We need a lid for the underside of a welding robot's elbow. Behind it are the reducer's screws and a limit switch, which a fitter sets from below, so the lid comes off now and then.

It lies against the flat lower rim of a steel drum, 200 mm outside and 180 mm inside. The rim has four M4 threads on a 190 mm circle, at 45° to the arm; their button heads are 7.6 mm across. The lid must not stand out past the drum's side.

It keeps out spatter and grinding dust and carries nothing but itself. There is no pressure and no oil bath above it. 200 are needed each year.

A flat disc is enough, since the rim is flat and nothing presses on the lid. It is laser-cut from 2 mm S235 sheet, holes included, and painted. Steel stands up to spatter that would mark or melt a plastic lid.

The diameter is 198 mm: 1 mm inside the drum's edge all round, so a small offset doesn't show or catch. It still overlaps the rim by 9 mm and just covers the area under the screws' heads, which reach out to 98.8 mm from the centre.

Four 4.5 mm holes on 190 mm give the M4 screws 0.5 mm of play. The disc weighs about 0.5 kg (π/4 × 19.8² × 0.2 × 7.85 g), so a fitter can hold it up with one hand while starting the screws.

The model, in CadQuery:

```python
"""Bottom cover."""

import cadquery as cq

CLEAR = {3: 3.4, 4: 4.5, 5: 5.5, 6: 6.6, 8: 9, 10: 11, 12: 13.5, 14: 15.5}
BOTTOM_COVER_D, BOTTOM_COVER_T = 198, 2
BOTTOM_SCREWS_D, BOTTOM_SCREWS_COUNT, BOTTOM_SCREWS_FIRST = 190, 4, 45

result = (
    cq.Workplane("XY")
    .circle(BOTTOM_COVER_D / 2)
    .polarArray(BOTTOM_SCREWS_D / 2, BOTTOM_SCREWS_FIRST, 360, BOTTOM_SCREWS_COUNT)
    .circle(CLEAR[4] / 2)
    .extrude(BOTTOM_COVER_T)
)
```
